Inside a belt-worn control box, one piece must carry the air pump (260 g), a valve and a manifold on its back and four circuit boards on its front, through walking shocks. With x and y in mm from the box's centre, the box is 171 x 111 inside with corner posts reaching 7 in from each wall, and offers screw seats for 2.9 mm screws at (±81, ±41); M3 holes serve the pump at (-59 ±10, 9 ±11), the manifold at (63, 12) and (71, 12), and the valve, 10 thick with 16 mm screws, at (25, 37) and (41, 37). The boards take 2.9 mm screws at (-13.8, 1.9), (68.7, 1.9), (62.4, 50.1), (-46 ±22, -30 ±18), (10 ±22, -30 ±18), (46, -45) and (60, -15), and need a rest without a screw at (-12.6, 50.1), where a pin header leaves no room for the head; leads come forward near (-35, 26) and (71, -38), and five are needed a year.

I print the shelf in PETG, flat on its back with the posts upward, so it needs no support and no tooling.

The plate is 170 x 110 x 3 mm, which leaves 0.5 mm to each wall. Its corners are notched round the box's posts with the same play.

Fourteen posts, 6.5 mm across, lift the boards 6 mm. The valve's screws stand 3 mm out of the plate, so 3 mm remain under the boards. Each post has a 2.5 mm pilot through its full 9 mm, in which a thread-forming screw holds without an insert; the pilot at (-12.6, 50.1) stays empty.

Two posts are narrower at the top. At (-12.6, 50.1) and (62.4, 50.1) soldered header pins lie 3.6 and 3.8 mm from the post's middle, and their joints are about 0.8 mm in radius, so a full post's 3.25 mm radius would run up to 0.45 mm under them and the board couldn't lie flat. The top 2 mm of both posts is therefore 5 mm across, which clears the joints by at least 0.3 mm. It leaves a wall of 1.25 mm round the pilot, so the screw at (62.4, 50.1) takes its hold mainly in the full post below.

Pump, manifold and valve get 3.4 mm clearance holes, and the four mounting screws 3.3 mm. Two rounded windows, 11 x 34 and 9 x 16 mm, let the leads through beside the boards instead of round the plate's edge.

CAD program (build123d, mm):

```python
"""Box shelf. Pump, valve and manifold hang on its back; the boards stand on its front."""

from build123d import *

VALVE_T = 10
VALVE_PITCH = 16
VALVE_HOLE_Y = 5
BOX = (176, 116, 92)
BOX_WALL = 2.5
BOX_POST = 9.5
SHELF_Z, SHELF_T, SHELF_PLAY, STANDOFF = 52, 3, 0.5, 6
NECK_D, NECK_H = 5, 2  # top of the two posts beside soldered header pins
SHELF_SCREWS = [(x, y) for x in (-81, 81) for y in (-41, 41)]
PUMP_AT = (-59, 9)
PUMP_HOLES = [(x, y) for x in (-10, 10) for y in (-11, 11)]
PUMP_VALVE_AT = (33, 32)
MANIFOLD_AT = (67, 7)
MANIFOLD_HOLES = [(-4, 5), (4, 5)]
MEGA_AT = (23, 26)
MEGA_HOLES = [(-36.8, -24.1), (-35.6, 24.1), (45.7, -24.1), (39.4, 24.1)]  # Arduino Mega 2560
SWITCH_BOARDS_AT = [(-46, -30), (10, -30)]
SWITCH_HOLES = [(x, y) for x in (-22, 22) for y in (-18, 18)]
CONVERTER_AT = (53, -30)
CONVERTER_HOLES = [(-7, -15), (7, 15)]
CLEAR = {2: 2.4, 2.2: 2.6, 2.9: 3.3, 3: 3.4, 4: 4.5, 10: 10.5}
PILOT = {2.2: 1.9, 2.9: 2.5}
IN = (-1, 0, 0)
UP = (0, 0, 1)
ABOVE, BELOW = (Align.CENTER, Align.CENTER, Align.MIN), (Align.CENTER, Align.CENTER, Align.MAX)
VALVE_HOLES = [(VALVE_HOLE_Y, k * VALVE_PITCH / 2) for k in (-1, 1)]


def at(point, way):
    return Location(Plane(point, z_dir=way))


def spot(place, *point):
    return (place * Pos(*point)).position


def on_z(z, spots, shift=(0, 0)):
    return [(x + shift[0], y + shift[1], z) for x, y in spots]


def corners(size, inset):
    return [(a * (size[0] / 2 - inset), b * (size[1] / 2 - inset)) for a in (-1, 1) for b in (-1, 1)]


PUMP_VALVE = Location(Plane((*PUMP_VALVE_AT, SHELF_Z - VALVE_T / 2), x_dir=UP, z_dir=IN))
PUMP_VALVE_SCREWS = [tuple(spot(PUMP_VALVE, 0, *hole))[:2] for hole in VALVE_HOLES]


def boss(points, way, d, height):
    with Locations(*(at(p, way) for p in points)):
        Cylinder(d / 2, height, align=ABOVE)


def drill(points, way, d, depth):
    with Locations(*(at(p, way) for p in points)):
        Cylinder(d / 2, depth, align=BELOW, mode=Mode.SUBTRACT)


def panel(plane, width, height, radius, centre=(0, 0)):
    with BuildSketch(plane) as sketch:
        with Locations(centre):
            RectangleRounded(width, height, radius)
    return sketch.sketch


def board_screws(z, mega=MEGA_HOLES):
    return [p for holes, shift in ((mega, MEGA_AT), *((SWITCH_HOLES, a) for a in SWITCH_BOARDS_AT), (CONVERTER_HOLES, CONVERTER_AT)) for p in on_z(z, holes, shift)]


w, h = (v - 2 * (BOX_WALL + SHELF_PLAY) for v in BOX[:2])
with BuildPart() as shelf:
    extrude(panel(Plane.XY, w, h, 1), SHELF_T)
    for centre in corners(BOX, 0):
        extrude(panel(Plane.XY, 2 * (BOX_POST + SHELF_PLAY), 2 * (BOX_POST + SHELF_PLAY), 4, centre), SHELF_T, mode=Mode.SUBTRACT)
    boss(board_screws(0, MEGA_HOLES[::2]), UP, 6.5, SHELF_T + STANDOFF)
    boss(on_z(0, MEGA_HOLES[1::2], MEGA_AT), UP, 6.5, SHELF_T + STANDOFF - NECK_H)
    boss(on_z(0, MEGA_HOLES[1::2], MEGA_AT), UP, NECK_D, SHELF_T + STANDOFF)
    drill(board_screws(SHELF_T + STANDOFF), UP, PILOT[2.9], SHELF_T + STANDOFF)
    drill(on_z(SHELF_T, SHELF_SCREWS), UP, CLEAR[2.9], SHELF_T)
    drill(on_z(SHELF_T, PUMP_HOLES, PUMP_AT) + on_z(SHELF_T, MANIFOLD_HOLES, MANIFOLD_AT) + on_z(SHELF_T, PUMP_VALVE_SCREWS), UP, CLEAR[3], SHELF_T)
    for size, centre in (((11, 34), (-35, 26)), ((9, 16), (71, -38))):
        extrude(panel(Plane.XY, *size, 3, centre), SHELF_T, mode=Mode.SUBTRACT)

result = shelf.part
```
